Four of these hold the steel skirt of a robot to its frame, and the skirt must come off downward. That makes 400 a year.

Use the line through the two fixing points as datum. They are M5 threads, 22 mm apart, in the underside of a 3 mm frame plate. The plate ends 7.5 mm outward of that line, and the skirt's inner face stands upright 36 mm outward. The skirt is 1.5 mm sheet steel and runs from 70 mm below the plate's underside to 66 mm above it. A castor's mounting plate lies against the same underside and begins 9.5 mm inward of the line.

Two technicians may lift the robot by its skirt, which puts 110 N upward on each bracket. The frame is a weldment, so the threads can be half a millimetre out. The robot works indoors on dry floors.

The skirt hangs outside the frame plate's edge and has to leave downward, so the bracket reaches under the plate and is screwed from below. It is an angle with one bend, laser-cut from 3 mm DC01, which welds well to the skirt.

Its leg stands against the skirt and rises 45 mm, giving a long weld line on thin sheet. The foot ends 8 mm inward of the screws and stays 1.5 mm clear of the castor's plate.

Lifting presses the foot against the plate's edge, 28.5 mm from the skirt, so 110 N bend it there with 3.1 N m. The 40 mm width has 61.6 mm³, so the stress is 51 MPa.

The holes are 6.5 mm for M5 screws. They take up 0.75 mm each way, so the skirt can be centred round the frame before the screws are tightened.

The part in OpenSCAD (millimetres):

```openscad
// Skirt bracket. Its foot lies under a castor seat; z = 0 is the foot's underside.

$fn = 96;
eps = 0.01;

WIDTH = 424;
SKIN_T = 1.52;
FRAME_T = 3.04;
FRAME_R = 3.5;
LOOSE_5 = 6.5;  // M5 hole that takes up a weldment's scatter
SKIRT_FOOT_X = 166.5;
SKIRT_SCREW_X = 174.5;
SKIRT_BRACKET_W = 40;
SKIRT_BRACKET_H = 45;
SKIRT_SCREWS = 22;

leg = WIDTH / 2 - SKIN_T - FRAME_T / 2 - SKIRT_SCREW_X;

function arc(centre, radius, from, to, steps = $fn / 4) =
    [for (i = [0:steps])
        let (a = from + (to - from) * i / steps)
        centre + radius * [cos(a), sin(a)]];

// The section of a sheet that runs from x = start along the foot, then bends up
// to the given height; the middle of its upright is at x = end.
module bent(start, end, height, thickness, radius) {
    centre = [end - thickness / 2 - radius, thickness + radius];
    polygon(concat(
        [[start, 0]],
        arc(centre, radius + thickness, -90, 0),
        [[end + thickness / 2, height], [end - thickness / 2, height]],
        arc(centre, radius, 0, -90),
        [[start, thickness]]
    ));
}

difference() {
    rotate([90, 0, 0])
        linear_extrude(height = SKIRT_BRACKET_W, center = true)
            bent(SKIRT_FOOT_X - SKIRT_SCREW_X, leg, SKIRT_BRACKET_H, FRAME_T, FRAME_R);
    for (y = [-1, 1] * SKIRT_SCREWS / 2)
        translate([0, y, -eps])
            cylinder(h = FRAME_T + 2 * eps, d = LOOSE_5);
}
```
